- Joins the two uprights of a stacker's mast and bolts the mast to the chassis. The same piece is to serve at a low and a high place.
- Datum: truck centre line and the tie's mid-height.
- Behind it: a chassis rail 40 high, tapped M16 at 170 and 205 either side.
- In front: two upright channels, their outer faces 283 out and their flanges reaching in to 233.
- A 25 mm shelf is welded to the front face. On the low tie it lies 20 to 45 below centre, on the high one 20 to 45 above.
- A cable guide is held in front by two M6 screws, 112 and 138 to the right and 30 up.
- Worst load, on the low tie: the lift cylinder pushes its shelf down with 42 kN, 68 mm ahead of the front face.
- Yearly need: 600.

One flat bar shape covers both places if it reaches past either shelf. The tie is therefore 100 mm high, which leaves 5 mm beyond each shelf for its weld. It is 546 mm long, 10 mm short of the uprights' outer faces at each end, so a fillet can lie on the flange.

The cylinder decides the thickness. Its 42 kN bends the tie between the bolt groups: 21.2 x 187.5 = 4.0 kN m on 41.7 cm³, or 95 MPa. It also twists each half with 21 x 80 = 1.7 kN m, about 97 MPa in 25 mm plate. Added at one point, that is some 190 MPa, which S355 carries.

The blank is laser-cut. The four 17.5 mm bolt holes are drilled, and the two M6 holes are tapped. The corners have 5 mm radii.

The part in FreeCAD (millimetres):

```python
"""Mast tie."""

import FreeCAD as App
import Part
from FreeCAD import Vector

SIDES = (-1, 1)
CLEAR = {3: 3.4, 4: 4.5, 5: 5.5, 6: 6.6, 8: 9, 10: 11, 12: 13.5, 16: 17.5}  # ISO 273 medium


def grid(across, along, x=0, y=0):
    """The corners of a rectangle about (x, y); two points if one side is 0."""
    return sorted({(x + i * across / 2, y + j * along / 2) for i in SIDES for j in SIDES})


def moved(points, by):
    return [(x + by[0], y + by[1]) for x, y in points]


MAST_HALF = 283
TIE_T, TIE_HEIGHT, MAST_BOLT_X = 25, 100, (-205, -170, 170, 205)
GUIDE_X = 125
GUIDE_SCREWS = grid(26, 0, y=30)


def block(x, y, z, r):
    """A box about the z axis, standing on z = 0, with upright corners of radius r."""
    box = Part.makeBox(x, y, z, Vector(-x / 2, -y / 2, 0))
    return box.makeFillet(r, [e for e in box.Edges if e.BoundBox.ZLength > z / 2])


def holes(d, depth, places):
    return [Part.makeCylinder(d / 2, depth, Vector(x, y, 0)) for x, y in places]


tie = block(2 * MAST_HALF - 20, TIE_HEIGHT, TIE_T, 5)
tie = tie.cut(holes(CLEAR[16], TIE_T, [(x, 0) for x in MAST_BOLT_X]))
tie = tie.cut(holes(6, TIE_T, moved(GUIDE_SCREWS, (GUIDE_X, 0))))

result = tie
Part.show(result)
```
